Each end of a 32 mm air cylinder needs a cover that guides the rod, seals it, keeps out weld spatter and stops the piston. Distances run inward from the body's end face.

- Body: seat 34 mm across, 6 mm deep, then 32 mm bore; a 2 mm air hole opens at 10 to 12 mm.
- Retaining ring: from 2.0 to 3.5 mm; closed by pliers it leaves 22.6 mm clear.
- Rod: 15.95 mm, chromed; its load has its own guide.
- Piston stack: stops at 16.3 mm; air must still reach it there.
- Bought rings: O-ring 30 x 1; U-cup 16 x 20.4 x 2.9; lubricant ring 16 x 20.6 x 2.4; bronze coil scraper 16 x 20.2 x 1.5.
- Outside: up to 7 mm proud, through a 26 mm hole.
- Thrust 965 N at proof pressure; blows of 0.025 J.
- 6,000 a year.

Everything here is round and must run true to the rod, so the cover is turned from 6061-T6, with bore, grooves, spigot and boss in one chucking. Anodising gives the bore a hard running face; it is cut to 16.03 mm and closes to about 16.015, leaving 0.065 mm play.

From outside inward come scraper, lubricant ring, bearing and U-cup. Metal meets the spatter first. The land behind the scraper is opened to 16.5 mm, clear of the rod.

A 33.6 x 2.3 mm lip passes the thrust to the retaining ring. It floats 0.2 mm in the seat, so only the 31.93 mm spigot centres the cover. The boss is 22.5 mm, to pass the closed ring, and stands 5.5 mm proud.

The O-ring groove ends at 9.3 mm, before the air hole. Beyond it the outside drops to 29 mm, and a 24 mm stop stands 1 mm proud, so air runs round to the resting piston.

The model, in build123d:

```python
"""Cover. z runs inward from the outer face of its boss, so the body's end face lies at z = 5.5."""

import math
from build123d import *

BORE = 32
STROKE = 30
OVERTRAVEL = 0.4  # the stroke is held to +1.0/0
TRAVEL = STROKE + OVERTRAVEL
BODY_LEN = 80
LEAD_ANGLE = 30
RING_EDGE = 2
RING_T = 1.5
PISTON_DISC = 6.5
PISTON_PAD = 0.5
PISTON_SPIGOT = 2
SPACER_SPIGOT = 3.2
SPACER_DISC = 4.8
PISTON_LEN = PISTON_PAD + PISTON_DISC + PISTON_SPIGOT
SPACER_LEN = SPACER_DISC + SPACER_SPIGOT
STACK = PISTON_LEN + SPACER_LEN
EDGE = 0.3  # chamfer of turned edges
ROD_D = 16
STOP_DEPTH = (BODY_LEN - STACK - TRAVEL) / 2  # a cover's inner face below the body's end
BOSS_D, BOSS_OUT, BOSS_CHAMFER, MOUTH_D = 22.5, 5.5, 0.5, 19  # the retaining ring, closed by its pliers, leaves 22.6 clear
COVER_LEN = BOSS_OUT + STOP_DEPTH
BEARING_D = ROD_D + 0.03  # 16 H8 once it is anodised: the chromed rod has 0.03 to 0.09 of play
WIPE_LAND_D = 16.5  # the land between scraper and lubricant ring stands clear of the rod
LIP_D, LIP_W = 33.6, 2.3  # floats 0.2 all round and between step and retaining ring: the spigot alone centres the cover
LIP_AT = BOSS_OUT + RING_EDGE + RING_T
COVER_D = BORE - 0.07
ORING_GROOVE_D, ORING_GROOVE_W, ORING_AT = 30.4, 1.4, 13.4
RELIEF_D, RELIEF_AT = 29, 15.9  # the air runs round this relief to the piston
STOP_D, STOP_H = 24, 1
WIPE_GROOVE_D = 20.6
SCRAPER_AT, SCRAPER_GROOVE_W = 1.8, 1.6
LUBE_AT = 4.4
LUBE_GROOVE_W = 3.1
SEAL_AT = 15.7
SEAL_GROOVE_D = 20.4
SEAL_GROOVE_W = 3.4


def lead(radial):
    """Length of a seal's lead-in that is so deep."""
    return radial / math.tan(math.radians(LEAD_ANGLE))


def half_section(points):
    """A turned outline from (diameter, z) corners, to be revolved about z."""
    with BuildSketch(Plane.XZ) as section:
        with BuildLine():
            Polyline([(d / 2, z) for d, z in points], close=True)
        make_face()
    return section.sketch


def groove_section(outer, inner, start, width):
    return half_section([(inner, start), (outer, start), (outer, start + width), (inner, start + width)])


lip_end, step = LIP_AT + LIP_W, COVER_LEN - STOP_H
section = half_section([
    (MOUTH_D + 2 * EDGE, 0), (BOSS_D - 2 * BOSS_CHAMFER, 0), (BOSS_D, BOSS_CHAMFER), (BOSS_D, LIP_AT), (LIP_D, LIP_AT), (LIP_D, lip_end - EDGE / 2),
    (LIP_D - EDGE, lip_end), (COVER_D, lip_end), (COVER_D, RELIEF_AT - EDGE), (COVER_D - 2 * EDGE, RELIEF_AT), (RELIEF_D, RELIEF_AT),
    (RELIEF_D, step - EDGE), (RELIEF_D - 2 * EDGE, step), (STOP_D, step), (STOP_D, COVER_LEN), (BEARING_D + 2 * EDGE, COVER_LEN),
    (BEARING_D, COVER_LEN - lead(EDGE)), (BEARING_D, LUBE_AT), (WIPE_LAND_D, LUBE_AT), (WIPE_LAND_D, SCRAPER_AT), (MOUTH_D, SCRAPER_AT),
    (MOUTH_D, lead(EDGE))])
grooves = [groove_section(WIPE_GROOVE_D, ROD_D, SCRAPER_AT, SCRAPER_GROOVE_W), groove_section(WIPE_GROOVE_D, ROD_D, LUBE_AT, LUBE_GROOVE_W),
           groove_section(SEAL_GROOVE_D, ROD_D, SEAL_AT, SEAL_GROOVE_W), groove_section(COVER_D, ORING_GROOVE_D, ORING_AT, ORING_GROOVE_W)]
with BuildPart() as cover:
    revolve(section, Axis.Z)
    for groove in grooves:
        revolve(groove, Axis.Z, mode=Mode.SUBTRACT)

result = cover.part
```
